This is the stiff forearm part of a child's wrist-driven hand. It carries two hinge bars and a cord tensioner.

Datum: rear end of the padding, x to the little finger, y to the palm, z to the fingers. The 2 mm padding inside it measures 63 x 58 mm outside at z = 3 and 55 x 41 mm at z = 114, centred on y = -1. It ends in front at z = 114 on the little-finger side, 110.5 on the thumb side and 106 to 107 on back and palm. A soft rim fills the last 3 mm at the rear.

Sleeve nuts with 4 mm barrels hold the bars: at y = 2, z = 89 and 99 on the little-finger side, and at y = -3.5, z = 77.5 and 97.5 on the thumb side. Each bar can bring 1.25 N m. The tensioner sits on the back at x = -1.8, z = 89.5. Its two M3 screws go in from inside, 27 mm apart, leaning 20 degrees outward.

Expect sweat, and 60 °C in a car. The fitter must be able to ease it. 100 a year, each to one child.

The padding is a plain oval cone, so the shell can start as flat sheet. I take 2 mm amorphous PET, cut flat, rolled warm and welded along one seam. It softens near 75 °C, which leaves a margin over a hot car and lets the fitter ease it.

The worst load is on the close pair of bar screws: 1.25 N m over 10 mm is 125 N each. On a 4 mm barrel in a 2 mm wall that is 16 MPa, which PET carries. The holes are 4.3 mm.

The front edge is scalloped. It stops 2.7 to 7 mm short of the padding all round, so the wrist meets a soft edge, and it reaches furthest forward at the sides, where the bars are.

The tensioner's screws go in from inside a closed tube, where no driver fits. Two 5 mm holes on the palm side, in line with them, let the driver through. Fine lengthwise ribs, 0.1 mm high at most, are the print of the stockinette that holds the warm sheet.

The model, in build123d:

```python
"""Cuff shell. The ribbed stockinette that holds the warm sheet on its form leaves its print, which fades toward the wrist."""

import functools
import math
from build123d import *

CLEAR_HOLE = 3.4
POST_HOLE = 4.3
SHELL_T = 2
CUFF_REAR, CUFF_FRONT = (3.1, 33.5, 31, -1), (114, 29.5, 22.5, -1)  # z, half width, half depth, centre y
SHELL_EDGE = [110, 107.3, 103, 101, 100.5, 100.7, 101, 101, 101.8, 103.6, 106, 107.4, 107.8]
RIBS, CUFF_RIB_H = 96, (0.1, 0.04)  # fine lengthwise ribs: their number in a round, and their height at the cuff's rear and front
RIB_FADE = (0.25, 0.5)  # they fade out toward the bars, between these shares of the half depth
DRIVER_HOLE = 5  # on the palm side, in line with each housing screw
BAR_OUT = 35
BAR_PITCH = 10
STRAIGHT_BAR = (2, 79, (1, 2), 2.5)  # y of the holes, z of the first, the two that take screws, run past the first
CRANKED_BAR = (-3.5, 67.5, (1, 3), 1.5)
TENSIONER_X = -1.8
TENSIONER_Z = 89.5
EAR_X = 13.4
EAR_DROP = 2.6
EAR_LEAN = 20


def loop(points, steps=None):
    return Wire([Edge.make_spline(points, periodic=True, parameters=steps or list(range(len(points) + 1)))])


def oval(a, b, out=0, count=24):
    """Points round an ellipse, from the palm side, set out from it by out."""
    turns = [math.pi / 2 + 2 * math.pi * k / count for k in range(count)]
    return [Vector(a * math.cos(t), b * math.sin(t)) + Vector(b * math.cos(t), a * math.sin(t)).normalized() * out for t in turns]


def ribbed(ring, height=0):
    """A ring of the cuff as one arc for each rib; what sinks between two ribs rises in their crests."""
    line, points = loop(ring).edge().geom_adaptor(), []
    for k in range(2 * RIBS):
        along, share = k * len(ring) / (2 * RIBS), (abs(math.cos(math.pi * k / RIBS)) - RIB_FADE[0]) / (RIB_FADE[1] - RIB_FADE[0])
        out = Vector(line.DN(along, 1)).cross(Vector(0, 0, 1)).normalized()
        points.append(Vector(line.Value(along)) + out * height * min(max(share, 0), 1) * (k % 2 - 0.5))
    return [Edge.make_three_point_arc(points[k - 2], points[k - 1], points[k]) for k in range(0, 2 * RIBS, 2)]


def cuff_section(z):
    """Half width, half depth and centre of the cuff's outside."""
    share = (z - CUFF_REAR[0]) / (CUFF_FRONT[0] - CUFF_REAR[0])
    return [rear + (front - rear) * share for rear, front in zip(CUFF_REAR[1:], CUFF_FRONT[1:])]


def cuff_ring(z, out=0, up=0):
    a, b, y = cuff_section(z)
    return [p + Vector(0, y, z + up) for p in oval(a, b, out)]


def cuff_edge(heights, out):
    """The scalloped front edge, alike on the back and on the palm side."""
    half = len(heights) - 1
    return [cuff_ring(heights[half - abs(half - (k + half // 2) % (2 * half))], out)[k] for k in range(2 * half)]


@functools.cache
def cuff_skin(out=0):
    return Solid.make_loft([loop(cuff_ring(z, out)) for z in (CUFF_REAR[0], CUFF_FRONT[0])])


@functools.cache
def wall_of(skin):
    return skin.faces().sort_by(SortBy.AREA)[-1]


def seat(skin, inside, way):
    """The place where a line from inside leaves a skin: Z stands square on it, Y points toward the fingers."""
    point, normal = max(wall_of(skin).find_intersection_points(Axis(inside, way)), key=lambda hit: hit[0].dot(Vector(way)))
    return Plane(point, x_dir=Vector(0, 0, 1).cross(normal), z_dir=normal).location


def bar_holes(side, used=False):
    """For each hole of a bar, its seat on the cuff and the place of the screw's head."""
    y, first, screwed, _ = STRAIGHT_BAR if side > 0 else CRANKED_BAR
    seats = [seat(cuff_skin(), (0, y, first + k * BAR_PITCH), (side, 0, 0)) for k in (screwed if used else range(4))]
    return [(s, s * Pos(0, 0, BAR_OUT - abs(s.position.X) - 0.2)) for s in seats]


TENSIONER = seat(cuff_skin(), (TENSIONER_X, 0, TENSIONER_Z), (0, -1, 0))
EARS = [Pos(side * EAR_X, 0, -EAR_DROP) * Rot(0, side * EAR_LEAN, 0) for side in (-1, 1)]
BAR_SCREWS = bar_holes(1, True) + bar_holes(-1, True)
CUFF_HOLES = [*((place, POST_HOLE) for place, _ in BAR_SCREWS), *((TENSIONER * ear, CLEAR_HOLE) for ear in EARS),
              *((seat(cuff_skin(), (TENSIONER * ear).position, -(TENSIONER * ear).z_axis.direction), DRIVER_HOLE) for ear in EARS)]

rings = [ribbed(cuff_ring(CUFF_REAR[0]), CUFF_RIB_H[0]), ribbed(cuff_edge(SHELL_EDGE, 0), CUFF_RIB_H[1]),
         ribbed(cuff_edge(SHELL_EDGE, -SHELL_T)), ribbed(cuff_ring(CUFF_REAR[0], -SHELL_T))]
with BuildPart() as shell:
    add(Solid(Shell([Face.make_surface_from_curves(*arcs) for k in range(4) for arcs in zip(rings[k - 1], rings[k])])).fix())
    for place, d in CUFF_HOLES:
        with Locations(place):
            Cylinder(d / 2, 4 * SHELL_T, mode=Mode.SUBTRACT)

result = shell.part
```
